- Job: lower frame and vacuum chamber of a crane-hung lifter that grips flat sheets. 300 a year.
- Datum: vertical axis; z up from the sheet; mm.
- Piston, 211 across, rests at z 16 and rises 145. Its diaphragm rolls on a 220 bore above z 114; its bead is clamped at z 204, between diameters 232 and 240.
- Top housing: seam z 209, spigot 239.85, twelve M6 on 255.
- Pad seal: 300 inside, hangs under z 18 out to 340; its tongue needs a groove 7 high, 8 deep.
- Filter below the chamber: felt 40 x 3, plate 70 x 1.5, three M4 on 56.
- Alarm case 88 x 160 at x -145, centre z 108, M4 at 78 x 150; it hangs on two 3 x 12 spring pins, 66 apart at z 184, not on its leads. Inside: magnet switch at x -122, z 146.5; M5 sensor port at z 54.
- 9 V battery enters sideways at x -130.5, z 102; hatch 22 x 50.
- 0.8 bar vacuum; rain, grit.

The chamber and the pad plate have to be one airtight body, and the alarm's enclosure shares the chamber's wall, so I cast all three together in A356. The enclosure itself is not airtight: a drain in the alarm case gives the sensor the outside air. At 300 a year a sand mould with cores suits this shape. The bore, flange and pad faces are turned, and epoxy seals the pores.

The barrel's walls are 6 to 6.5 mm, for the casting's sake: 0.8 bar puts only 0.08 x 116 / 6 = 1.5 MPa of hoop stress in them. The rim over the seal is also 6 mm.

The bore narrows from 220 to 213 mm below the diaphragm's travel, which leaves less dead air round the piston. Seven 8 mm holes in the floor let air through and back the felt against suction.

The boss has 6 mm side walls round a pocket for the wiring, and a separate bay for the battery. Aluminium lets the piston's magnet work the switch through the wall.

CAD program (CadQuery, mm):

```python
"""Cylinder housing."""

import cadquery as cq

CORE = {3: 2.5, 4: 3.3, 5: 4.2, 6: 5, 10: 8.5}  # tap drills
PLATE_D, PLATE_TOP, RIM_T = 340, 24, 6
GUTTER_D, GUTTER_DEEP = 268, 3
PAD_D = 300
SOLE = 5
TONGUE_W = 8
TONGUE_H = 7
FLOOR, INLET_PCD = 16, 22  # the inlet is a grid of holes, which backs the felt against the suction
FELT_D = 40
FELT_SEAT = 2.5
FILTER_D = 70
FILTER_SEAT = 4
FILTER_PCD = 56
FILTER_HOLE = 8
RIM_Z, FILTER_Z = PLATE_TOP - RIM_T, SOLE + FILTER_SEAT
BARREL_D, WAIST_D, STEP_Z = 232, 226, 110
FLANGE_D = 275
SEAM_Z = 209
LOWER_T = 13
FLANGE_PCD = 255
FLANGE_SCREWS = 12
BORE_D, LOWER_BORE_D = 220, 213
REGISTER_D = 240
REGISTER_DEEP = 5
BEAD_W = 4
BEAD_H = 2.5
ROLL_R = 3
LIP_Z = SEAM_Z - REGISTER_DEEP
MAGNET_T = 5
BOSS_X = -145
CASE_Z = 108
CASE_W = 88
CASE_H = 160
CASE_R = 5
CASE_THREAD = 12
HATCH, HATCH_R, HATCH_T, HATCH_X, HATCH_Z, HATCH_PITCH, HATCH_THREAD = (22, 50), 3, 1.5, -130.5, 102, 40, 10
SEAL_GAP = 0.8
HATCH_PLAY = 0.3
BOSS_WALL, POCKET_R = 6, 14
CELL = (17.5, 26.5, 48.5)
BAY = (19, 32)
BAY_R = 6.2
BAY_L = 58
BAY_END = 9
SNAP_T = 5.5
SPRING_L = 7
SPRING_SEAT_D = 12
TAP_X = -114
TAP_Y = -28
TAP_Z = 54
TAP_PAD_D = 14
TAP_THREAD = 7
WARN_STROKE = 128
REED = (14, 23)
REED_BAR = 6
REED_PITCH = 14
REED_THREAD = 6
REED_X = -122
REED_PAD = (20, 44)
HATCH_SINK = HATCH_T + SEAL_GAP
POCKET = (CASE_W - 2 * BOSS_WALL, CASE_H - 2 * BOSS_WALL)
HATCH_SEAT, HATCH_SEAT_R = [size + 2 * HATCH_PLAY for size in HATCH], HATCH_R + HATCH_PLAY
CELL_IN = HATCH_SINK + SNAP_T + CELL[2]
BOSS = cq.Plane((BOSS_X, 0, CASE_Z), (0, -1, 0), (-1, 0, 0))
SIDE = cq.Plane((HATCH_X, -CASE_W / 2, HATCH_Z), (1, 0, 0), (0, -1, 0))
REED_SEAT = cq.Plane((REED_X, (REED_BAR - REED[0]) / 2, FLOOR + MAGNET_T / 2 + WARN_STROKE), (0, -1, 0), (-1, 0, 0))
LEAD_D, LEAD_AT, LEAD_DEEP = 8, (32, 8), 10  # the lead hole passes the battery's plug, and opens above the battery, just inside the hatch
ROOF_BEVEL = 4  # the bay's upper edge, which the leads cross
MOUNT_X, MOUNT_Y, MOUNT_RIB, MOUNT_THREAD = 21, 40, 10, 7.5  # tie mounts for the leads of battery and reed switch, on a rib level with the switch's pad
PEG_D = 3
PEG_L = 12
PEG_PITCH = 66
PEG_Y = 76
PEG_HOLES = [(-PEG_PITCH / 2, PEG_Y), (PEG_PITCH / 2, PEG_Y)]
HATCH_HOLES = [(0, -HATCH_PITCH / 2), (0, HATCH_PITCH / 2)]
REED_HOLES = [(REED_BAR / 2, -REED_PITCH / 2), (REED_BAR / 2, REED_PITCH / 2)]
TAP_HOLE = cq.Plane((TAP_X, TAP_Y, TAP_Z), (0, -1, 0), (-1, 0, 0))
MOUNT_HOLES = [(-MOUNT_X, MOUNT_Y), (MOUNT_X, MOUNT_Y)]


def section(corners):
    """A closed outline; a third number rounds that corner."""
    sketch = cq.Sketch().polygon([c[:2] for c in corners + corners[:1]])
    for u, v, radius in (c for c in corners if len(c) == 3):
        sketch = sketch.vertices(cq.selectors.NearestToPointSelector((u, v, 0))).fillet(radius).reset()
    return sketch


def rounded(width, height, radius):
    """A rectangle with round corners."""
    return cq.Sketch().rect(width, height).vertices().fillet(radius).reset()


def turned(corners):
    """The solid of that half section, about the z axis."""
    return cq.Workplane("XZ").placeSketch(section(corners)).revolve(360, (0, 0, 0), (0, 1, 0))


def tapped_hole(m, thread):
    """A blind thread at its major diameter, downward from the origin, and the tap drill's run beyond it."""
    r, drilled = CORE[m] / 2, thread + 3 * (m - CORE[m])
    return turned([(0, 0), (m / 2, 0), (m / 2, -thread), (r, -thread), (r, -drilled), (0, -drilled - 0.6 * r)])


def placed(tool, workplane):
    """The tool at each point of the workplane."""
    return workplane.eachpoint(lambda loc: tool.val().moved(loc), True)


CYLINDER_SOLE = [(0, FILTER_Z + FELT_SEAT), (FELT_D / 2, FILTER_Z + FELT_SEAT), (FELT_D / 2, FILTER_Z), (FILTER_D / 2 + 1, FILTER_Z), (FILTER_D / 2 + 1, SOLE)]
CYLINDER_RIM = [(PAD_D / 2, SOLE, 3), (PAD_D / 2, RIM_Z - TONGUE_H, 1), (PAD_D / 2 - TONGUE_W, RIM_Z - TONGUE_H), (PAD_D / 2 - TONGUE_W, RIM_Z),
                (PLATE_D / 2, RIM_Z, 1), (PLATE_D / 2, PLATE_TOP, 2)]
CYLINDER_SKIN = [(GUTTER_D / 2, PLATE_TOP, 4), (GUTTER_D / 2 - 5, PLATE_TOP - GUTTER_DEEP, 4), (WAIST_D / 2, PLATE_TOP - GUTTER_DEEP, 5),
                 (WAIST_D / 2, STEP_Z - 3, 3), (BARREL_D / 2, STEP_Z, 2), (BARREL_D / 2, SEAM_Z - LOWER_T, 3)]
CYLINDER_FLANGE = [(FLANGE_D / 2, SEAM_Z - LOWER_T, 1.5), (FLANGE_D / 2, SEAM_Z, 0.8)]
CYLINDER_BEAD = [(REGISTER_D / 2, SEAM_Z), (REGISTER_D / 2, LIP_Z - BEAD_H), (REGISTER_D / 2 - BEAD_W, LIP_Z - BEAD_H), (REGISTER_D / 2 - BEAD_W, LIP_Z)]
CYLINDER_BORE = [(BORE_D / 2, LIP_Z, ROLL_R), (BORE_D / 2, STEP_Z + 4), (LOWER_BORE_D / 2, STEP_Z - 4), (LOWER_BORE_D / 2, FLOOR), (0, FLOOR)]


def cylinder_casting(corners):
    """The barrel of that half section, with the alarm's boss, its pocket and the battery bay."""
    foot, deep = RIM_Z - CASE_Z, 50
    roof = HATCH_Z + HATCH[1] / 2
    outline = section([(-CASE_W / 2, foot), (CASE_W / 2, foot), (CASE_W / 2, CASE_H / 2, CASE_R), (-CASE_W / 2, CASE_H / 2, CASE_R)])
    bay = (
        cq.Workplane(BOSS)
        .center(CASE_W / 2, HATCH_Z - CASE_Z)
        .placeSketch(rounded(2 * (BAY_L + BAY_END), HATCH[1], BOSS_WALL))
        .extrude(-deep)
    )
    pocket = cq.Workplane(BOSS).placeSketch(rounded(*POCKET, POCKET_R)).extrude(-deep).cut(bay)
    bevel = (
        cq.Workplane("XZ")
        .polyline([(BOSS_X, roof - ROOF_BEVEL), (BOSS_X + ROOF_BEVEL, roof), (BOSS_X, roof)])
        .close()
        .extrude(POCKET[0] / 2, both=True)
    )
    tap_pad = cq.Workplane(TAP_HOLE).circle(TAP_PAD_D / 2).extrude(-12)
    reed_pad = cq.Workplane(REED_SEAT).placeSketch(rounded(*REED_PAD, 3)).extrude(-16)
    rib = cq.Workplane(BOSS).workplane(offset=BOSS_X - REED_X).center(0, MOUNT_Y).rect(POCKET[0], MOUNT_RIB).extrude(-16)
    boss = (
        cq.Workplane(BOSS)
        .placeSketch(outline)
        .extrude(-deep)
        .cut(pocket)
        .cut(bevel)
        .union(tap_pad)
        .union(reed_pad.union(rib))
        .cut(cq.Workplane("XY").circle(WAIST_D / 2 - 1).extrude(SEAM_Z))
    )
    return (
        turned(corners)
        .union(boss)
        # the boss's sides, where they meet the barrel
        .edges("|Z")
        .filter(lambda e: abs(e.Center().y) > CASE_W / 2 - 1 and e.Length() > CASE_W / 2 and e.Center().x > BOSS_X + 1)
        .fillet(2)
        # the rib's root
        .edges("%CIRCLE")
        .filter(lambda e: abs(e.Center().z - CASE_Z - MOUNT_Y) < MOUNT_RIB)
        .fillet(3)
        .cut(cq.Workplane(SIDE).placeSketch(rounded(*BAY, BAY_R)).extrude(-BAY_L))
    )


blind, hatch, reed, mount = tapped_hole(4, CASE_THREAD), tapped_hole(4, HATCH_THREAD), tapped_hole(3, REED_THREAD), tapped_hole(3, MOUNT_THREAD)
lead = turned([(0, 0), (LEAD_D / 2, 0), (LEAD_D / 2, -LEAD_DEEP), (0, -LEAD_DEEP - 0.18 * LEAD_D)])  # with the drill's point

housing = cylinder_casting(CYLINDER_SOLE + CYLINDER_RIM + CYLINDER_SKIN + CYLINDER_FLANGE + CYLINDER_BEAD + CYLINDER_BORE)
housing = (
    housing.copyWorkplane(cq.Workplane("XY", origin=(0, 0, SEAM_Z)))
    .polarArray(FLANGE_PCD / 2, 0, 360, FLANGE_SCREWS)
    .hole(6, LOWER_T + 1)
    .copyWorkplane(cq.Workplane("XY", origin=(0, 0, FLOOR)))
    .polarArray(FILTER_PCD / 2, 0, 360, 3)
    .hole(4, FLOOR)
    .copyWorkplane(cq.Workplane("XY", origin=(0, 0, FLOOR)))
    .pushPoints([(0, 0)])
    .hole(FILTER_HOLE, FLOOR)
    .copyWorkplane(cq.Workplane("XY", origin=(0, 0, FLOOR)))
    .polarArray(INLET_PCD / 2, 0, 360, 6)
    .hole(FILTER_HOLE, FLOOR)
    .cut(placed(blind, cq.Workplane(BOSS).rarray(CASE_W - 2 * CASE_R, CASE_H - 2 * CASE_R, 2, 2)))
    .copyWorkplane(cq.Workplane(BOSS))
    .pushPoints(PEG_HOLES)
    .hole(PEG_D, PEG_L / 2)
    .cut(placed(reed, cq.Workplane(REED_SEAT).pushPoints(REED_HOLES)))
    .cut(placed(mount, cq.Workplane(BOSS).workplane(offset=BOSS_X - REED_X).pushPoints(MOUNT_HOLES)))
    .cut(cq.Workplane(SIDE).placeSketch(rounded(*HATCH_SEAT, HATCH_SEAT_R)).extrude(-HATCH_SINK))
    .cut(cq.Workplane(SIDE).circle(SPRING_SEAT_D / 2).extrude(-CELL_IN - SPRING_L))
    .cut(placed(hatch, cq.Workplane(SIDE).workplane(offset=-HATCH_SINK).pushPoints(HATCH_HOLES)))
    .cut(placed(lead, cq.Workplane(BOSS).pushPoints([LEAD_AT])))
    # M5 port for the sensor, below the diaphragm
    .copyWorkplane(cq.Workplane(TAP_HOLE))
    .pushPoints([(0, 0)])
    .cboreHole(CORE[5], 5, TAP_THREAD, 2 * TAP_THREAD)
)

result = housing
```
